A swinging arm has play in its gears, and a light brake must keep it to one side. Design the brake's fixed rubbing face.

Everything is concentric. Heights count up from a bearing's top face. A wave washer, 15.3 to 18.6 mm across, stands there and pushes up with 25 N at a height of 1 mm. An acetal gear turns above, with a flat land 18.4 mm across; its 12.6 mm collar passes down through the middle. The bearing's plastic tower ends at 0.7 mm. It has two slots, opposite each other, 3.2 mm wide, from 10.55 mm off the axis outward and down to −2.1 mm; above 0 they cut right through the tower's wall, which leaves room for a bend. Inside the gear, 12.1 mm of radius is free.

The face must follow the washer up and down but not turn; friction gives 0.04 N m. Wear belongs on the gear, at no more than 0.3 MPa. 4,000 a year.

If the washer rubbed on the gear itself, its waves would dig into the acetal. A flat steel ring between them spreads the load.

The ring is 19 mm outside and 13 inside, so it covers the land and clears the collar by 0.2 mm all round. The 25 N then bear on π/4 × (18.4² − 13²) = 133 mm², which is 0.19 MPa.

Two tabs, 3 mm wide, fold down into the tower's slots. They hold the ring against turning and leave it free to move up and down. Each bears 0.04 / 2 / 0.0107 = 1.9 N, so stainless sheet of 0.46 mm is ample, and it folds round a 0.5 mm radius close to the rim. The tabs reach 3.3 mm below the rubbing face and stay 0.3 mm off the slots' floors.

The blank is laser cut, bent, then tumbled, because a burr would score the gear.

The model, in OpenSCAD:

```openscad
// Drag plate. The fixed face of the swing's brake (z = 0). Its tabs stand in the tower's slots, so the wave washer under it only presses, and nothing rubs but the acetal gear

$fn = 180;

DRAG_PLATE = [13, 19, 0.46];  // bore, outside, thickness
DRAG_TAB_R = 10.7;
DRAG_TAB_W = 3;
DRAG_TAB_L = 3.3;
DRAG_BEND = 0.5;
TAB_ROUND = 0.6;
eps = 0.01;

bore = DRAG_PLATE[0];
outside = DRAG_PLATE[1];
t = DRAG_PLATE[2];
half = DRAG_TAB_W / 2;
knee = DRAG_BEND + t;

function arc(centre, r, from, to, steps = 24) =
    [for (i = [0:steps]) let (a = from + (to - from) * i / steps)
        centre + r * [cos(a), sin(a)]];

// The bent strip from the side: x and z.
module fold() {
    root = (bore + outside) / 4;  // inside the ring
    centre = [DRAG_TAB_R - DRAG_BEND, -knee];
    polygon(concat(
        [[root, -t], [root, 0]],
        arc(centre, knee, 90, 0),
        [[DRAG_TAB_R + t, -DRAG_TAB_L], [DRAG_TAB_R, -DRAG_TAB_L]],
        arc(centre, DRAG_BEND, 0, 90)
    ));
}

// The tab from its end: y and z, with the lower corners rounded.
module outline() {
    hull() {
        translate([-half, -knee]) square([DRAG_TAB_W, knee + eps]);
        for (side = [-1, 1])
            translate([side * (half - TAB_ROUND), TAB_ROUND - DRAG_TAB_L])
                circle(TAB_ROUND);
    }
}

module tab() {
    intersection() {
        rotate([90, 0, 0])
            linear_extrude(DRAG_TAB_W + 2 * eps, center = true) fold();
        rotate([90, 0, 90])
            linear_extrude(DRAG_TAB_R + t + eps) outline();
    }
}

union() {
    translate([0, 0, -t])
        linear_extrude(t)
            difference() {
                circle(d = outside);
                circle(d = bore);
            }
    for (a = [0, 180])
        rotate([0, 0, a]) tab();
}
```
